A dresser needs a front rail directly under its top. Measure from the centreline, from the rail's front face, and down from the underside of the moulding above it.

The rail spans between two posts at ±748 mm. Each has two 8 mm bores, 13 mm deep, 10 and 25 mm back and 9 mm down. An upright 18 × 35 mm supports it at the centre; the upright's end is 18 mm down and has bores 10 and 25 mm back. The moulding is 21 mm thick, reaches 37 mm back, and has 4.5 mm holes at ±230 and ±690 mm, 22 mm back. Over it lies the dresser's top board, 18 mm thick, which has to be held down through those holes.

Drawer fronts close against the front face. Up to 500 N may stand on the top above any point of the rail. Quantity: 1,000 a year.

The upright and the moulding fix the height at 18 mm; the length is 1496 mm. I make it from pine, sawn to 45 mm deep and bored in a jig.

Alone, a flat 18 mm strip is weak over the 748 mm between post and upright, so it is glued to the moulding. Counting only the 37 mm where the two overlap, 500 N at mid-span gives 500 × 748/4 ÷ (37 × 39²/6) = 10 MPa, which is modest for pine.

Each end has two 8 mm bores, 19 mm deep: a 30 mm dowel goes 12 mm into the post and 18 mm into the rail, with 1 mm to spare in each bore. The two over the upright are 13 mm deep and leave 5 mm above. Four 4.5 mm holes, countersunk from below, take 4 × 50 mm screws. These pass 39 mm of rail and moulding and bite 11 mm into the top.

CAD program (CadQuery, mm):

```python
"""Top rail."""

import cadquery as cq

WIDTH = 1670
SIDES = (-1, 1)  # left and right
OVERHANG = 25
POST_W = 62
POST_X = WIDTH / 2 - OVERHANG - POST_W  # inner faces of the posts
TOP_SCREW_X, TOP_SCREW_Y = (-690, -230, 230, 690), 22  # y from a rail's outer face
RAIL_T = 18
RAIL_D = 35
LEDGE = 10
DOWEL_D, DOWEL_L, DOWEL_CROSS = 8, 30, 12  # the rest of a dowel is in end grain
FLAT_DOWELS = [(10, -RAIL_T / 2), (RAIL_D - 10, -RAIL_T / 2)]  # from a rail's outer top edge
TOP_SCREW_D = 4
TOP_CLEARANCE = 4.5

# Its outer top edge lies on the x axis
rail = cq.Workplane("XY", origin=(0, 0, -RAIL_T)).box(
    2 * POST_X, RAIL_D + LEDGE, RAIL_T, centered=(True, False, False)
)

# Dowel holes in the ends
for s in SIDES:
    dowels = (
        cq.Workplane("YZ", origin=(s * POST_X, 0, 0))
        .pushPoints(FLAT_DOWELS)
        .circle(DOWEL_D / 2)
        .extrude(-s * (DOWEL_L - DOWEL_CROSS + 1))
    )
    rail = rail.cut(dowels)

# Dowel holes for the middle upright, and countersunk screw holes, from below (local y is -y)
result = (
    rail.faces("<Z")
    .workplane(origin=(0, 0, -RAIL_T))
    .pushPoints([(0, -y) for y, _ in FLAT_DOWELS])
    .hole(DOWEL_D, DOWEL_CROSS + 1)
    .faces("<Z")
    .workplane(origin=(0, 0, -RAIL_T))
    .pushPoints([(x, -TOP_SCREW_Y) for x in TOP_SCREW_X])
    .cskHole(TOP_CLEARANCE, 2 * TOP_SCREW_D, 90)
)
```
